An antenna mast is held to a round hull by one nut on the inside, and the nut needs a flat seat there.

Take the hull's axis as datum and measure outwards along the mast. The hull's inside is a plain bore of radius 86 mm, with a 20 mm hole where the mast's M16×1.5 stem comes through. The stem's thread runs from 85 mm down to 69 mm. On it goes a thin nut, 24 mm across flats and 8 mm high, tightened to 10 N m. A cable gland then screws into the stem's end, so some of the thread should stay free below the nut.

It is dry inside. The mast rarely comes off. Twenty a year.

On the bare bore the nut would bear on two edges only, and right where the thread ends. A washer that is flat on one face and curved to 86 mm on the other solves both.

Its flat lies at 81 mm. The nut then sits from 81 to 73 mm, all on thread, and leaves 4 mm of the stem for the gland. The washer is 5 mm high along the hull's crown line and 3.7 mm at its sides.

The outside is 30 mm, which spans the 20 mm hole with 5 mm all round. The hole is 16.5 mm. At 10 N m the nut pulls with roughly 3.1 kN, about 13 MPa on the 24 mm circle under it, which PA12 carries. Powder printing gives the curved face directly, with no fixture for so few.

The model, in build123d:

```python
"""Mast saddle."""

from build123d import *

HULL_R = 105
BAND_R = 86
ARRAY_LENGTH = 468
STEM_D = 16
STEM_NUT_AT = 81
CUT = Mode.SUBTRACT


def hull_surface(r=HULL_R, mode=CUT):
    """The hull's own cylinder, as seen from a radial frame."""
    Cylinder(r, 2 * ARRAY_LENGTH, rotation=(0, 90, 0), mode=mode)


outside_d = 30
hole_d = STEM_D + 0.5
face = STEM_NUT_AT
wall_r = BAND_R

with BuildPart() as washer:
    with BuildSketch(Plane.XY.offset(face)):
        Circle(outside_d / 2)
        Circle(hole_d / 2, mode=CUT)
    extrude(amount=wall_r - face + 1)
    hull_surface(wall_r, Mode.INTERSECT)

result = washer.part
```
